- In a fuse cutout, a coil spring under a sheet hood presses a contact leaf down on the fuse's domed cap. This part keeps leaf, spring and hood together, guides the leaf, and limits its drop when the cap leaves.
- Datum: the flat top of the leaf's dimple, 8.5 mm across, with a 4.1 mm hole through 2 mm of copper alloy.
- Hood: 1.5 mm sheet with its upper face 25.3 mm above the datum, and a 7 mm hole in line.
- The spring between them has a 19 mm bore.
- The leaf must be free to rise 2 mm and to drop 2.5 mm, no further.
- The closed cap's dome stands 1.5 mm below the leaf's underside and must not be touched.
- Load at the end of the drop: 88 N less 2.5 mm × 8.6 N/mm, or about 66 N.
- Rain, sleet and frost for thirty years, with no servicing.
- Needed: 40,000 a year.

A headed pin does all three jobs. It is cold-headed from stainless 304, which is soft enough to stake and needs no coating that staking or sliding could break.

The 6 mm shank stands with its shoulder on the dimple. It is 27.8 mm long: 25.3 mm to the hood's upper face and 2.5 mm for the drop. The 10 mm head then meets the hood, overlapping the 7 mm hole by 1.5 mm all round. In that hole the shank has 0.5 mm of play a side, so it can tilt a little with the leaf.

Below the shoulder a 4 mm tail passes through the leaf and is staked to a flat head, 6 mm across. That head is only 0.8 mm high, which leaves 0.7 mm above the cap's dome. A taller one could carry the cap in place of the dimple's rim. The tail is hardly stressed: 66 N on 12.6 mm² is about 5 MPa.

CAD program (build123d, mm):

```python
"""Guide rivet. Its shoulder stands on the dimple; its head stops the leaf on the hood when the cap is gone."""

from math import sqrt
from build123d import *

FOOT = Pos(0, 0, 47)
UPPER_INSERT_Z = 349.5
BOLT_X = -65
UPPER = FOOT * Pos(BOLT_X, 0, UPPER_INSERT_Z)
TRUNNION_X, TRUNNION_Z = -129.5, -25
TRUNNION = FOOT * Pos(TRUNNION_X, 0, TRUNNION_Z)
KNEE = (-12, 35.5)
HEAD_R = 1.5
LEAN = 1.6
ARM_L = 27.5
ARM_Z = 27
HOLDER = TRUNNION * Pos(KNEE[0], 0, KNEE[1]) * Rot(0, LEAN, 0) * Pos(-ARM_L, 0, -ARM_Z)
CAP_Z = 313
CAP_H = 27
CROWN_R = 15
CROWN = (HOLDER * Pos(0, 0, CAP_Z + CAP_H - CROWN_R)).position  # centre of the domed tip
DIMPLE_D = 8.5
DIMPLE_H = 4
SEAT_Z = CROWN.Z - UPPER.position.Z + sqrt(CROWN_R**2 - (DIMPLE_D / 2 + DIMPLE_H)**2)
LEAF_T = 2
HOOD_T = 1.5
HOOD_TOP = LEAF_T + HOOD_T
GUIDE_D = 6
GUIDE_TAIL = 4
GUIDE_LIFT = 2.5
GUIDE_HEAD = (10, 2)
GUIDE_STAKE = 0.8  # height of the staked head, which stays clear of the cap
GUIDE_L = HOOD_TOP + GUIDE_LIFT - (SEAT_Z + DIMPLE_H + LEAF_T)
ON_FLOOR = (Align.CENTER, Align.CENTER, Align.MIN)
HANGING = (Align.CENTER, Align.CENTER, Align.MAX)

with BuildPart() as rivet:
    Cylinder(GUIDE_D / 2, GUIDE_L, align=ON_FLOOR)
    Cylinder(GUIDE_TAIL / 2, LEAF_T, align=HANGING)
    with Locations((0, 0, GUIDE_L)):
        Cylinder(GUIDE_HEAD[0] / 2, GUIDE_HEAD[1], align=ON_FLOOR)
    fillet(rivet.edges().sort_by(Axis.Z)[-1], HEAD_R)
    with Locations((0, 0, -LEAF_T)):
        Cylinder(GUIDE_D / 2, GUIDE_STAKE, align=HANGING)

result = rivet.part
```
